A powered exoskeleton carries its controller on a bar behind the wearer's pelvis. This part mounts the controller, its braking resistor and two cable clips on that bar.

Datum: the middle of the controller board, x to the right seen from behind, z up, in mm.

- Bar: flat rear face, M5 threads at (±25, -4).
- Board, 130 × 90: fixings at (±61, ±41) and two supports under its plugs at (±11, -41), held 6 off the mounting face. Its hood covers 135 × 95.
- Resistor: M3 screws at (-75.3, 19.9) and (-96.7, -19.9). It needs a heat path; one braking burst brings about 145 J.
- Resistor's guard, 36 × 80: M3 screws at (-75, 45) and (-97, -45).
- Clip of the stop switch's cord: M3 at (84, 30). Clip of the supply cable: at (10, -77), 6 off the face.
- Dry indoor use; five a year.

Everything mounts on one plane, so a flat plate does the job without a bend. It is laser cut from 4 mm 6061-T6.

The main field runs from x = -104 to 67.5 and is 100 mm high, which takes the hood and the resistor's guard side by side. Two tongues reach the clips: one 14 mm high to the right, one 20 mm wide downward. That saves a plate big enough to enclose both.

The resistor sits straight on the aluminium. The plate weighs about 0.2 kg, so a 145 J burst warms it by less than 1 K once the heat has spread.

Seven 4.2 mm holes take self-clinching standoffs for the board, its two supports and the supply cable's clip. The resistor, guard and cord clip screw into five M3 threads tapped through the plate, so no loose nuts lie behind it. Two 5.5 mm holes fit the bar's M5 screws.

CAD program (CadQuery, mm):

```python
"""Control plate. Its wing carries the braking resistor and the guard; its tongues carry the clips of the supply cable and of the stop switch's cord.

Drawn lying flat: y here is the brief's z, and z runs rearward from the bar's face.
"""

import cadquery as cq

THIGH = 430
SHANK = 390
ANKLE_Z = 105
KNEE_Z = ANKLE_Z + SHANK
HIP_Z = KNEE_Z + THIGH
PLATE_T = 4
COVER_WALL = 2
BOARD_ROOM = 0.5
BOARD_MARGIN = 4
CONTROL_BOARD = (130, 90)
CONTROL_Z = 940
CONTROL_SCREW_X = 25
BOARD_POSTS = [(s * 11, BOARD_MARGIN - CONTROL_BOARD[1] / 2) for s in (1, -1)]  # two more standoffs bear the board under its plugs
RESISTOR_X = -86
RESISTOR_HOLES = [(s * 21.4 / 2, s * 39.7 / 2) for s in (1, -1)]
GUARD = (36, 80, 28)
GUARD_SCREWS = [(s * 11, s * (GUARD[1] / 2 + 5)) for s in (1, -1)]
CLIP_AT = (10, -77)
CLIP_W = 10
CORD_CLIP_AT = (84, 30)
ARM_Z = 1
CLEAR = {3: 3.4, 4: 4.5, 5: 5.5, 6: 6.6}
BOTH = (1, -1)


def board_holes(size):
    return [(sx * (size[0] / 2 - BOARD_MARGIN), sy * (size[1] / 2 - BOARD_MARGIN)) for sx in BOTH for sy in BOTH]


def cover_size(size):
    return [v + 2 * (BOARD_ROOM + COVER_WALL) for v in size]


CONTROL_SCREWS = [(s * CONTROL_SCREW_X, HIP_Z + ARM_Z + 10 - CONTROL_Z) for s in BOTH]
CONTROL_THREADS = [(RESISTOR_X + x, y) for x, y in RESISTOR_HOLES + GUARD_SCREWS] + [CORD_CLIP_AT]

half = cover_size(CONTROL_BOARD)[0] / 2
left = RESISTOR_X - GUARD[0] / 2

body = (
    cq.Workplane("XY", origin=(left, 0, 0))
    .box(half - left, 2 * GUARD_SCREWS[0][1] + 10, PLATE_T, centered=(False, True, False))
    .edges("|Z")
    .fillet(4)
)
cord_tongue = (
    cq.Workplane("XY", origin=(0, CORD_CLIP_AT[1], 0))
    .box(CORD_CLIP_AT[0] + 6, CLIP_W + 4, PLATE_T, centered=(False, True, False))
    .edges("|Z")
    .fillet(4)
)
cable_tongue = (
    cq.Workplane("XY", origin=(CLIP_AT[0], CLIP_AT[1] - CLIP_W, 0))
    .box(2 * CLIP_W, CLIP_W - CLIP_AT[1], PLATE_T, centered=(True, False, False))
    .edges("|Z")
    .fillet(4)
)

result = (
    body.union(cord_tongue)
    .union(cable_tongue)
    .faces(">Z")
    .workplane(origin=(0, 0, 0))
    .pushPoints(board_holes(CONTROL_BOARD) + BOARD_POSTS + [CLIP_AT])
    .hole(2 * 2.1)
    .faces(">Z")
    .workplane(origin=(0, 0, 0))
    .pushPoints(CONTROL_SCREWS)
    .hole(CLEAR[5])
    .faces(">Z")
    .workplane(origin=(0, 0, 0))
    .pushPoints(CONTROL_THREADS)
    .hole(3)
)
```
